- Housing of a small fixed lamp on an underwater vehicle's bow.
- Datum: z forward along the lamp's axis, from its back face.
- Holder: plastic, bore 26.1, 20 long, from z = 0. An M4 set screw in it presses on the lamp's side.
- Cable entry: M8 x 1 from behind, thread 6.4 long, with a face seal under an 11 mm hexagon.
- Inside: a round LED board, 20 x 1.6, up to 3.6 W, which must be cooled by the water. Two wires reach it from the entry.
- Window: acrylic disc, 23 x 6, bonded in.
- Pressure: 3 MPa, fresh or sea water.
- 80 a year.

The lamp must hold out 3 MPa and lose up to 3.6 W through its own wall, so the body is 6061, turned from 28 mm bar to 26 in diameter and 24 long. The front 4 mm stand out of the holder. Bare 6061 pits in sea water, also under the window's adhesive and the cable entry's seal. So the body is anodised 25 µm thick and sealed before the board and window go in. The M8 thread is masked, as it lies dry behind the cable entry's seal. All sizes are those after anodising. A steel set screw would break the film, so the holder's designer is asked for an M4 x 8 with a nylon tip.

The board is bonded to a solid floor at z = 13, which leads its heat outward. Behind it, the M8 thread is 9 deep, and a 7 mm hole brings the wires through. The flat back face takes the cable entry's seal.

In front, a 20.4 mm room leaves 3.4 mm over the board for the LEDs. The window lies on a step at z = 18, in a 23.2 seat that leaves 0.1 mm all round for the adhesive, and ends flush with the rim. Water pushes it onto its step with 3 x π/4 x 23² = 1,250 N, about 14 MPa on the acrylic, so the adhesive only has to seal.

The window's seat is turned first, then the piece is turned round for the thread.

CAD program (CadQuery, mm):

```python
"""Lamp body. Sizes are those after anodising; the M8 thread is masked."""

import cadquery as cq

FINE = 1  # pitch of the cable entry's thread
BREAK = 0.3
GLUE_GAP = 0.2
LAMP_D, LAMP_LENGTH, LAMP_FLOOR, LAMP_BOARD_D, WINDOW_D, WINDOW_THICK = 26, 24, 13, 20, 23, 6


def section(*points):
    """Half section of a turned piece, from (diameter, z) corners."""
    return cq.Workplane("XZ").polyline([(d / 2, z) for d, z in points]).close()


seat, room = LAMP_LENGTH - WINDOW_THICK, LAMP_BOARD_D + 0.4
body = section(
    (8, 0),
    (LAMP_D - 2, 0),
    (LAMP_D, 1),
    (LAMP_D, LAMP_LENGTH - 0.3),
    (LAMP_D - 0.6, LAMP_LENGTH),
    (WINDOW_D + GLUE_GAP + 2 * BREAK, LAMP_LENGTH),
    (WINDOW_D + GLUE_GAP, LAMP_LENGTH - BREAK),
    (WINDOW_D + GLUE_GAP, seat),
    (room, seat),
    (room, LAMP_FLOOR),
    (8 - FINE, LAMP_FLOOR),
    (8 - FINE, 9),
    (8, 9),
).revolve(360, (0, 0, 0), (0, 1, 0))

result = body
```
